- Carries the pin that moves a gripper's jaw through a sloping slot.
- Datum: the end of a 12 mm piston rod with an M6 thread, jaw open. The slide is fixed to this end and travels 15 mm outward.
- The 8 mm pin lies across the rod's axis, 38 mm from the datum and 1 mm to the side, away from the cheek.
- The jaw is a 10 mm plate. Its tab comes in from the outer end, stops 28 mm from the datum, and moves 10 mm sideways as it closes.
- A hard-anodised aluminium cheek lies 23 mm from the axis, on the side opposite to the jaw's closing movement.
- A fixed block begins 66 mm from the datum.
- A spring pushes with 320 N when open and 205 N when closed. The rod mustn't take side force.
- 1,500 are needed yearly.

The slot turns the spring's push into a sideways one: at most 320 × 15 / 10 = 480 N. One flank of the slide reaches to 0.1 mm from the cheek and leans on it, which spares the rod. Over 48 × 20 mm, less the slot, that is 0.9 MPa. Cast iron slides well on the anodised cheek even with little grease.

It is milled from flat continuous-cast bar. An 11 mm slot, open at both sides, lets the jaw's tab move across with 0.5 mm of play on each face. The slot is 36 mm deep, so its floor still stands 1 mm short of the tab after the full stroke.

Two prongs of 4.5 mm hold the pin in a hole reamed to 7.98 mm for a press fit. The 12 mm of iron below the slot take a sunk M6 screw into the rod. At full stroke the slide ends 3 mm before the fixed block.

The part in FreeCAD (millimetres):

```python
"""Cam slide. X runs outward along the rod's axis, with the datum, the rod's end, at x = 224; the cheek lies toward +Z."""

import FreeCAD as App
import Part
from FreeCAD import Vector

CLEAR = {3: 3.4, 4: 4.5, 5: 5.5, 6: 6.6, 8: 9, 10: 11, 12: 13.5, 16: 18}  # ISO 273


def block(lo, hi):
    return Part.makeBox(*(b - a for a, b in zip(lo, hi)), Vector(*lo))


CHEEK_IN = 23
ROD_END = 224
STROKE = 15
PIN_X = 262
SLOT_FLOOR = PIN_X - 11 - STROKE
SLIDE_BLOCK = (ROD_END, -10, -11), (PIN_X + 10, 10, CHEEK_IN - 0.1)

jaw_slot = block((SLOT_FLOOR, -5.5, -22), (PIN_X + 10, 5.5, 34))
# A flat-bottomed counterbore.
screw_head = Part.makeCylinder(10.5 / 2, 6, Vector(SLOT_FLOOR, 0, 0), Vector(-1, 0, 0))
screw_hole = Part.makeCylinder(CLEAR[6] / 2, SLOT_FLOOR - 6 - (ROD_END - 1), Vector(SLOT_FLOOR - 6, 0, 0), Vector(-1, 0, 0))
cam_pin = Part.makeCylinder(7.98 / 2, 23, Vector(PIN_X, 10, -1), Vector(0, -1, 0))

result = block(*SLIDE_BLOCK)
for tool in (jaw_slot, screw_head, screw_hole, cam_pin):
    result = result.cut(tool)
result = result.removeSplitter()
Part.show(result)
```
